A robot's camera turret, about 10 kg, stands on top of a welded steel gantry. This part joins it to the gantry's top tube. Heights are from the tube's upper face.

- The tube is 40 mm square and lies across the robot. The turret's upright axis is 20 mm behind the tube's middle, over its rear edge.
- The turret's four M6 screws stand at 45° on a 78 mm circle. They come from above, through spacers that rest 38 mm up, and reach 6 mm below that.
- An 8 mm cable comes from behind, turns up and enters the turret on its axis.
- A 3 mm stiffening web stands on the tube, 33 to 36 mm ahead of the turret's axis, and is cut to suit.
- Shocks of 5 g over kerbs; the picture must not shake.
- Rain, spray and soot. 40 a year.

The turret needs a flat seat above the tube, with room beneath for the cable to turn upward. A bridge folded from one strip of 6 mm S235 gives both, and its two legs weld straight on to the tube.

It is 190 mm wide, 38 mm high and 120 mm deep, centred on the turret's axis. That leaves 32 mm under the top for the cable, which rises through a 30 mm hole in the middle. The depth carries the whole screw circle with material to spare, although only 40 mm of each leg stands on the tube.

At 5 g the turret presses with 500 N. Across the 184 mm between the legs' centres that bends the top with 23 N m, which is 43 MPa on the 90 mm left beside the hole, so 6 mm is chosen for stiffness and thread. The four holes are tapped M6 through the plate, six turns each, and no nuts have to be held underneath. The bends have a 6 mm inside radius.

The model, in build123d:

```python
"""Perch. Its z counts from the ground, so the tube's upper face lies at z = 1150. The turret's axis is x = y = 0, and the robot's nose points to -y."""

import math
from build123d import *

def polar(r, angle, centre=(0, 0)):
    return centre[0] + r * math.cos(math.radians(angle)), centre[1] + r * math.sin(math.radians(angle))


def ring(r, count, start=0, centre=(0, 0)):
    return [polar(r, start + 360 * k / count, centre) for k in range(count)]


CLEAR = {3: 3.4, 4: 4.5, 5: 5.5, 6: 6.6, 8: 9, 10: 11, 12: 13.5, 16: 17.5, 20: 22}  # ISO 273 medium
SINK = 2.24  # head of an ISO 10642 screw, in diameters
TUBE = 40
GANTRY_TOP = 1130
PERCH_X, PERCH_TOP, PERCH_T, PERCH_DEPTH = 95, 1188, 6, 120
TURRET_SCREWS = ring(39, 4, 45)
DOWN = (Align.CENTER, Align.CENTER, Align.MAX)
CUT = Mode.SUBTRACT
FRONT = Plane.XZ  # sketches in x and z, facing the nose


def symmetric(*half):
    """Corners of a whole outline from those of its +x half."""
    return [*half, *((-x, y, *rest) for x, y, *rest in half[::-1] if x)]


def route(corners, closed=False):
    """A wire through corners (x, y) or (x, y, r): r > 0 rounds the corner, r < 0 chamfers it."""
    points, ends, edges = [Vector(c[0], c[1]) for c in corners], [], []
    for k, p in enumerate(points):
        r = corners[k][2] if len(corners[k]) > 2 else 0
        back, on = (points[k - 1] - p).normalized(), (points[(k + 1) % len(points)] - p).normalized()
        half = math.acos(max(-1, back.dot(on))) / 2
        leg = r / math.tan(half) if r > 0 else -r
        ends.append((p + back * leg, p + on * leg))
        if k and (ends[k - 1][1] - ends[k][0]).length > 1e-6:
            edges.append(Edge.make_line(ends[k - 1][1], ends[k][0]))
        if r > 0:
            edges.append(Edge.make_three_point_arc(ends[k][0], p + (back + on).normalized() * (r / math.sin(half) - r), ends[k][1]))
        elif r < 0:
            edges.append(Edge.make_line(*ends[k]))
    if closed and (ends[-1][1] - ends[0][0]).length > 1e-6:
        edges.append(Edge.make_line(ends[-1][1], ends[0][0]))
    return Wire(edges)


def outline(*corners):
    """The face inside a closed route."""
    area = sum(a[0] * b[1] - a[1] * b[0] for a, b in zip(corners, corners[1:] + corners[:1]))
    face = Face(route(corners if area > 0 else corners[::-1], closed=True))
    return face if face.normal_at().Z > 0 else -face


def folded(t, radius, *line):
    """The section of a sheet of thickness t whose middle follows the line, with that inner bend radius."""
    points, sides = [Vector(*p) for p in line], {1: [], -1: []}
    for k, p in enumerate(points):
        before = (p - points[k - 1] if k else points[1] - p).normalized()
        after = (points[k + 1] - p).normalized() if k + 1 < len(points) else before
        across = Vector(-(before + after).Y, (before + after).X) / (1 + before.dot(after)) * (t / 2)
        turn = before.cross(after).Z
        for side, corners in sides.items():
            corners.append(((p + across * side).X, (p + across * side).Y, 0 if abs(turn) < 1e-9 else radius + t * (turn * side < 0)))
    return outline(*sides[1], *sides[-1][::-1])


def drill(face, spots, d, depth, sunk=False):
    """Holes into the piece that is open, from a plane that looks out of it; sunk: clearance and seat for a countersunk screw of size d."""
    with Locations(face), Locations(*spots):
        Cylinder((CLEAR[d] if sunk else d) / 2, depth, align=DOWN, mode=CUT)
        if sunk:
            Cone(0, SINK * d / 2, SINK * d / 2, align=DOWN, mode=CUT)


t, low = PERCH_T, GANTRY_TOP + TUBE / 2
with BuildPart() as perch:
    with BuildSketch(FRONT):
        add(folded(t, 6, *symmetric((PERCH_X - t / 2, low), (PERCH_X - t / 2, PERCH_TOP - t / 2))))
    extrude(amount=PERCH_DEPTH / 2, both=True)
    drill(Plane.XY.offset(PERCH_TOP), TURRET_SCREWS, 6, t)
    drill(Plane.XY.offset(PERCH_TOP), [(0, 0)], 30, t)

result = perch.part
```
